Please design the front leg of the stand for a tilting kettle. Heights are from the floor. The leg stands upright in a round socket, 43 mm across, whose floor is at 4.5 mm and has a 20 mm bore through it. At the top it joins a 42.4 mm tube that climbs to the rear at 45 degrees; the two axes cross at 500 mm. Two 19 mm tie tubes are welded to its side, one across the stand at 62 mm and one to the rear at 110 mm, with ends notched for a 42.4 mm round. Allow 1 kN down the leg and 85 N sideways at the top. The kitchen floor is washed daily. We need 400 a year, all welded in a jig.

Socket and ties call for a 42.4 mm round, so the leg is stock 304 stainless tube of that size, sawn to length. That leaves the wall and the ends to settle.

Taken as a free post, 85 N × 495 mm is 42 N m. On a 2.6 mm wall that gives 42,000 ÷ 3,050 mm³ = 14 MPa, and the 1 kN adds 3 MPa. Strength would allow less, but 2.6 mm lets the welder close a joint gap of up to 1.3 mm, half the wall, without burning through.

The foot end is square, to stand on the socket's floor. The top is cut at 22.5 degrees, half the turn, so that both tubes show the same oval and meet edge to edge. On the axis the leg is 495.5 mm long, and the outside of the bend is the longer side. The ties bring their own notches, and the bore in the socket's floor lets the air out in welding, so the leg needs no holes. After welding, the joints are dressed and polished.

CAD program (CadQuery, mm):

```python
"""Front leg, lying along X: the foot end, at X = 0, stands 4.5 mm above the floor, and +Y faces the front."""

from math import radians, tan
import cadquery as cq

TUBE_D = 42.4
FRONT_KNEE_Z = 500
SLOPE = 45
TUBE_WALL = 2.6
FOOT_T = 4
BOSS_H = 2
SOCKET_DEPTH = 1.5
MITRE = SLOPE / 2
LEG_Z = FOOT_T + BOSS_H - SOCKET_DEPTH
FRONT_LEG_L = FRONT_KNEE_Z - LEG_Z
length = FRONT_LEG_L

mitre_run = TUBE_D * tan(radians(MITRE))

tube = (
    cq.Workplane("YZ")
    .circle(TUBE_D / 2)
    .circle(TUBE_D / 2 - TUBE_WALL)
    .extrude(length + TUBE_D)
)

# Waste beyond the mitred knee end
waste = (
    cq.Workplane("XY")
    .polyline(
        [
            (length - mitre_run, -TUBE_D),
            (length + 2 * TUBE_D, -TUBE_D),
            (length + 2 * TUBE_D, TUBE_D),
            (length + mitre_run, TUBE_D),
        ]
    )
    .close()
    .extrude(TUBE_D, both=True)
)

result = tube.cut(waste)
```
